The pawl that holds the load in a cable puller needs a spring to drop it behind each tooth. Aim for 80 to 200 N mm: enough to snap it in through grease, yet light enough for a thumb.

Origin: the pawl's pivot, at the frame's mid-plane; x toward the drum, y up, z toward the near side. The pivot is a 12 mm sleeve. Along it the room runs from z = 1, beside a trigger plate, to z = 14. From there to z = 19 a finger of the drive pawl rides on the sleeve when the load is let down; the holding pawl's ear stands at z = 21.5. The pawl offers a 3.6 mm hole in its 3 mm blade at (4.4, -19.5), z = 1.9. The frame offers the lower edge of its near strap, at y = -14; at x = -26 the strap spans z = 17 to 21.

The pawl swings through 8 degrees, once for every tooth. Rain and mud get in. One per puller, 50,000 a year.

A torsion coil round the sleeve fits the room and needs no extra post. It is wound from 1.4 mm spring steel wire and has a mean diameter of 14.6 mm when fitted, which leaves 0.6 mm all round on the sleeve. Its turns, then 5.4 at 1.6 mm pitch, don't rub on each other, and take up about 10 mm along the sleeve.

One leg, 22 mm long, ends in the hole in the blade. The other, 29 mm long, runs out under the frame strap and turns 10 mm sideways, so that its foot bears on the strap's lower edge across most of the thickness. The bend to the foot has a 3 mm radius.

The rate is about 2.4 N mm a degree (E d⁴/10.8 D n over 360, with the legs counted in). Wound up by 46 degrees when fitted, it gives about 110 N mm, and the pawl's 8 degrees add only 20. A spring coiled to the fitted shape, with its foot already on the strap and its leg in the hole, would give the pawl no push at all. So the model has the free shape, with 46 degrees less turn, 1894 in place of 1940, and a mean diameter of 15 mm. Its pitch is 1.64 mm, which winding up at the same length brings to 1.6. The wire is zinc plated against rain and baked afterwards.

The model, in FreeCAD:

```python
"""Holding spring, in its free shape, about the pivot's axis.

To place it from the brief's origin, turn it 180 degrees about y, then -46.1 about z, and move it to z = 10.5.
The foot then lies under the strap, and the other leg has to be wound up by 46 degrees to reach its hole.
"""

from math import cos, radians, sin
import FreeCAD as App
import Part
from FreeCAD import Vector

FOOT_R = 3
HOLD_SPRING = dict(wire=1.4, r=7.5, pitch=1.64, turn=5 * 360 + 94, legs=(29, 22), foot=10)  # fitted: r 7.3, pitch 1.6, turn 1940


def polar(r, angle, at=(0, 0)):
    return at[0] + r * cos(radians(angle)), at[1] + r * sin(radians(angle))


def torsion_spring(wire, r, pitch, turn, legs, foot=0):
    """The first leg comes in along +y, from a foot along z if it has one; the coil winds anticlockwise and rises along z."""
    start = Vector(r, -legs[0], -foot)
    edges = []
    leg_start = start
    if foot:
        bend_start = Vector(r, -legs[0], -FOOT_R)
        bend_middle = Vector(r, *polar(FOOT_R, 135, at=(FOOT_R - legs[0], -FOOT_R)))
        leg_start = Vector(r, FOOT_R - legs[0], 0)
        edges.append(Part.LineSegment(start, bend_start).toShape())
        edges.append(Part.Arc(bend_start, bend_middle, leg_start).toShape())
    edges.append(Part.LineSegment(leg_start, Vector(r, 0, 0)).toShape())
    coil = Part.makeHelix(pitch, pitch * turn / 360, r).Edges[0]
    end = coil.Vertexes[-1].Point
    last = Part.LineSegment(end, end + Vector(*polar(legs[1], turn + 90), 0)).toShape()
    path = Part.Wire([*edges, coil, last])
    normal = Vector(0, 0, 1) if foot else Vector(0, 1, 0)
    profile = Part.Wire(Part.Circle(start, normal, wire / 2).toShape())
    return path.makePipeShell([profile], True, False)


result = torsion_spring(**HOLD_SPRING)
Part.show(result)
```
